In a microscope's focus drive, this gear links the coarse knob's shaft to the fine train. All positions are along the shaft, from the gearbox's middle.

- Turn with a steel shaft of 7.97 mm that starts at 8 mm. The shaft's own teeth, 11 mm across, start at 17 mm.
- Mesh 5 to 1 with a steel pinion of 20 teeth, module 0.5, 20 degrees, on an axis 30 mm in front, toothed from 6.5 to 13 mm.
- Clear a second pinion on an axis 30 mm behind: 11 mm across up to 7.5 mm, then 8.6 mm across up to 13.5 mm. On that axis a 16 mm hub starts at 13.5 mm and a 51 mm wheel at 17.5 mm.
- Carry 120 N mm both ways.
- The gear is in the box before the shaft is pushed in from the side. Tools reach it only from below.
- 2,000 a year; light grease.

Five to one on a 20-tooth pinion means 100 teeth: 50 mm pitch diameter, which suits the 30 mm centres. Over the tips it is 51 mm, so it passes the plain part of the rear pinion by 30 - 25.5 - 4.3 = 0.2 mm. It would hit that pinion's teeth, so the rim has to lie beyond 7.5 mm. I put it from 8 to 12 mm, inside the front pinion's width.

The load is small, 120 / 25 = 4.8 N at the teeth, so free-cutting brass is ample. It turns and hobs quickly and runs well on steel.

A press fit is impossible, because the shaft arrives last. The bore is reamed to 8 mm, and an M3 set screw through the hub grips the shaft from below. The hub is 18 mm across, which gives the screw 5 mm of thread. It reaches to 17 mm, where the shaft's teeth butt against it and set the gear's place.

The part in CadQuery (millimetres):

```python
"""Coarse wheel. Z runs outward along the shaft from the rim's inner face, 8 mm from the gearbox's middle; +X points down."""

from math import cos, sin, pi, radians, tan, acos
import cadquery as cq

MODULE = 0.5
WHEEL = 100
BACKLASH = 0.02
WHEEL_T = 4
TOOTH = pi * MODULE
COARSE_WHEEL_X = 8
COARSE_TEETH = (17, 22.4)
HUB_SCREW = WHEEL_T + 2.5


def teeth(count, z0, z1):
    """Involute teeth of 20 degrees, the first on +X."""
    pitch_r = MODULE * count / 2
    base, root, tip = pitch_r * cos(radians(20)), pitch_r - 1.25 * MODULE, pitch_r + MODULE

    def involute(r):
        a = acos(min(base / r, 1))
        return tan(a) - a

    def point(r, k, side):
        half = (TOOTH / 2 - BACKLASH) / 2 / pitch_r + involute(pitch_r) - involute(r) + 0.1 / r * (r == root)
        angle = 2 * pi * k / count + side * half
        return r * cos(angle), r * sin(angle)

    outline = cq.Workplane("XY", origin=(0, 0, z0)).moveTo(*point(root, 0, -1))
    for k in range(count):
        if k:
            outline = outline.lineTo(*point(root, k, -1))
        outline = (
            outline.threePointArc(point(pitch_r, k, -1), point(tip, k, -1))
            .lineTo(*point(tip, k, 1))
            .threePointArc(point(pitch_r, k, 1), point(root, k, 1))
        )
    return outline.close().extrude(z1 - z0)


hub = cq.Workplane("XY").circle(18 / 2).extrude(COARSE_TEETH[0] - COARSE_WHEEL_X)
screw_hole = cq.Workplane("YZ", origin=(0, 0, HUB_SCREW)).circle(3 / 2).extrude(9)

result = (
    teeth(WHEEL, 0, WHEEL_T)
    .union(hub)
    .faces(">Z")
    .workplane(origin=(0, 0, 0))
    .hole(8)
    .cut(screw_hole)
)
```
